A lid is needed for the rear of a robot arm's joint, over its circuit board.

- The housing's rear face is a ring, 198 mm outside and 170 mm inside, with four M3 threads on a 188 mm circle.
- Cables loop up to 5 mm out of that face.
- A loose fabric sleeve lies over the lid, 40 mm or more behind the face at the lid's middle but only about 25 mm at its edge, and must not chafe. On some joints a 44 mm foam pad is stuck to the lid's middle to hold the sleeve.
- Wet putty and dust must stay out. The lid comes off for service and must seal again.
- It carries no load but knocks.
- 200 a year, with no money for a mould.

The lid is light, unloaded and needed in hundreds, so it is printed in PA12 powder, which needs no tool.

It is a shallow dish, 198 mm across and 14 mm high, with a 3 mm top. The hollow is 170 mm wide like the housing's opening and 11 mm deep, so the cable loops have 6 mm to spare. A solid rim 14 mm wide rests on the housing.

A groove in the rim's face, 1.55 mm deep, takes an O-ring of 2 mm cord and squeezes it by 22%. It lies inside the screw circle, so the screw holes are outside the seal. The four M3 heads are sunk, with 4 mm of plastic left under them, and the sleeve cannot catch on them.

The outer edge is rounded to 8 mm for the fabric's sake. The middle stays flat for the pad.

The model, in CadQuery:

```python
"""Joint cap 50."""

import cadquery as cq

CLEAR = {3: 3.4, 4: 4.5, 5: 5.5, 6: 6.6, 8: 9, 10: 11}  # ISO 273, medium
COUNTERBORE = {3: 6.5, 4: 8, 5: 9.5, 6: 11, 8: 14, 10: 18}
BARREL = 198
CAP_H = 14
CAP_SCREWS = 4
CAP_WALL = 3
CORD_GROOVE = 1.55
O_RING_BORE = BARREL - 23

pocket = cq.Workplane("XY").circle(BARREL / 2 - 14).extrude(CAP_H - CAP_WALL)
groove = (
    cq.Workplane("XY")
    .circle((O_RING_BORE + 5.2) / 2)
    .circle((O_RING_BORE - 0.6) / 2)
    .extrude(CORD_GROOVE)
)

cap = (
    cq.Workplane("XY")
    .circle(BARREL / 2)
    .extrude(CAP_H)
    .faces(">Z")
    .edges()
    .fillet(8)
    .cut(pocket)
    .cut(groove)
)

# The cap screws straddle the x axis.
cap = (
    cap.faces(">Z")
    .workplane(origin=(0, 0, CAP_H))
    .polarArray((BARREL - 10) / 2, 180 / CAP_SCREWS, 360, CAP_SCREWS)
    .cboreHole(CLEAR[3], COUNTERBORE[3], CAP_H - 4)
)

result = cap
```
